An equipment case on a robot has metal walls that end 17 mm short of each corner, where a plastic block fills in. The block is rounded to 8 mm on the outside and flush with the walls. We need a part that ties the two walls together across the corner and takes the knocks.

Measure from the sharp corner and up from the seam between tray and lid. A 2.9 mm tapping screw goes into each wall at 24 mm from the corner and 7 mm up. The wall is flat up to 22 mm. The other half of the case has its own corner just below the seam, and the two mustn't touch when the lid shuts. The case works outdoors. Eight go on each robot: 80 a year.

Stainless 304 stands up to knocks and rain without paint, and at 0.8 mm it hardly stands out from the case. It is cut flat by laser with both holes, tumbled so that no edge cuts a hand, then bent once on a press brake.

The bend has an inside radius of 8 mm and lies on the plastic corner. Each leg is 29 mm long. That covers the joint at 17 mm and leaves 5 mm beyond the screw at 24. The holes are 3.2 mm, so the screws find their places even if the bend is slightly off.

It is 14 mm high and starts 0.5 mm above the seam. With the same part on the other half there is 1 mm between them when the lid is shut.

The model, in CadQuery:

```python
"""Corner plate."""

import cadquery as cq

CORNER_R = 8
CORNER_SCREW, FITTING_W, CORNER_HOLE, PLATE_UP, CORNER_PLATE = 24, 7, 3.2, 0.5, (29, 14, 0.8)  # leg, height, thickness

leg, high, t = CORNER_PLATE
corner = (
    cq.Workplane("XY")
    .workplane(offset=PLATE_UP)
    .moveTo(leg, -t)
    .lineTo(leg, 0)
    .lineTo(CORNER_R, 0)
    .tangentArcPoint((0, CORNER_R), relative=False)
    .lineTo(0, leg)
    .lineTo(-t, leg)
    .lineTo(-t, CORNER_R)
    .tangentArcPoint((CORNER_R, -t), relative=False)
    .close()
    .extrude(high)
)
corner = corner.cut(
    cq.Workplane("XZ").center(CORNER_SCREW, FITTING_W).circle(CORNER_HOLE / 2).extrude(t)
).cut(
    cq.Workplane("YZ").center(CORNER_SCREW, FITTING_W).circle(CORNER_HOLE / 2).extrude(-t)
)

result = corner
```
